A small roller clutch locks the tendon of a prosthetic finger. This part closes its output end and carries the output shaft. Lengths are from the end face of the clutch ring.

- Clutch ring: 22 mm outside, 15 mm bore, with four M1.6 screws on 9.25 mm radius at 30, 150, 210 and 330°.
- Shaft: 5 mm, with two ball bearings 5 x 8 x 2.5 mm side by side. Their inner rings meet a shoulder 1.5 mm inside the ring.
- The shaft must run true to the ring's bore, or the rollers share the load badly.
- A cable drum on the shaft starts 4.2 mm outside. The drum's bracket leaves 15 mm in diameter.
- Load: 150 N of tendon, of which 70 N reach these bearings.
- 6 a year.

True running comes first, so everything that centres is turned from one bar of 7075-T6. A spigot of 14.98 mm, 1.5 mm long, fits the ring's bore, and the bearing seat is bored true to it.

Two bearings are 5 mm long, but the cover has only 1.5 mm inside the ring. The 8 mm seat therefore runs on through the 1 mm flange into a neck. The neck is 10 mm across, with a wall of about 1 mm, and ends 4 mm from the ring, 0.2 mm short of the drum.

A lip with a 7.2 mm hole closes the seat's outer end and clears the shaft. The seat is a sliding fit, because a press fit would take the play out of such thin bearing rings.

The flange matches the ring's 22 mm. Its four 1.8 mm holes only let the screws through; the spigot does the centring.

The model, in FreeCAD:

```python
"""Clutch cover. Z runs into the clutch ring and is zero on the flange's outer face; the ring's end face lies at z = 1."""

import FreeCAD as App
import Part
from FreeCAD import Vector
from math import cos, radians, sin

LEAD_IN = 0.3
CLEARANCE = {1.6: 1.8, 2: 2.2, 2.5: 2.7}
RUNNING = 0.04
CLUTCH_D = 22
CLUTCH_BORE = 15
CLUTCH_SCREW_R = 9.25
CLUTCH_SCREW_ANGLES = (30, 150, 210, 330)
COVER_FLANGE, COVER_SPIGOT, COVER_NECK_D, COVER_NECK_L = 1, 1.5, 10, 3  # the spigot centres the shaft in the ring, to 0.01 at nominal sizes
CLUTCH_BEARING = (5, 8, 2.5)
CLUTCH_IN = COVER_FLANGE + COVER_SPIGOT


def polar(r, angle):
    return r * cos(radians(angle)), r * sin(radians(angle))


def spin(outside, inside):
    """Revolves (radius, z) profiles about Z; both run the same way."""
    points = [Vector(r, 0, z) for r, z in outside + inside[::-1]]
    profile = Part.Face(Part.makePolygon(points + points[:1]))
    return profile.revolve(Vector(0, 0, 0), Vector(0, 0, 1), 360)


def chamfered(d, z0, z1, first=LEAD_IN, last=LEAD_IN):
    """The profile of a round length from z0 to z1. Negative chamfers open a bore."""
    r, way = d / 2, 1 if z1 > z0 else -1
    start = [(r - first, z0), (r, z0 + way * abs(first))] if first else [(r, z0)]
    return start + ([(r, z1 - way * abs(last)), (r - last, z1)] if last else [(r, z1)])


def clutch_screw_holes(z, depth):
    return [Part.makeCylinder(CLEARANCE[1.6] / 2, depth, Vector(*polar(CLUTCH_SCREW_R, angle), z)) for angle in CLUTCH_SCREW_ANGLES]


COVER_RIM = chamfered(CLUTCH_D, 0, COVER_FLANGE, 0, 0) + chamfered(CLUTCH_BORE - RUNNING / 2, COVER_FLANGE, CLUTCH_IN, 0, 0.2)
COVER_OUTSIDE = chamfered(COVER_NECK_D - RUNNING, -COVER_NECK_L, 0, LEAD_IN, 0) + COVER_RIM
BEARING_Z = CLUTCH_IN - 2 * CLUTCH_BEARING[2]
COVER_INSIDE = chamfered(7.2, -COVER_NECK_L, BEARING_Z, 0, 0) + chamfered(CLUTCH_BEARING[1], BEARING_Z, CLUTCH_IN, 0, -LEAD_IN)  # H7: the outer rings slide in

cover = spin(COVER_OUTSIDE, COVER_INSIDE)
cover = cover.cut(clutch_screw_holes(0, COVER_FLANGE))

result = cover
Part.show(result)
```
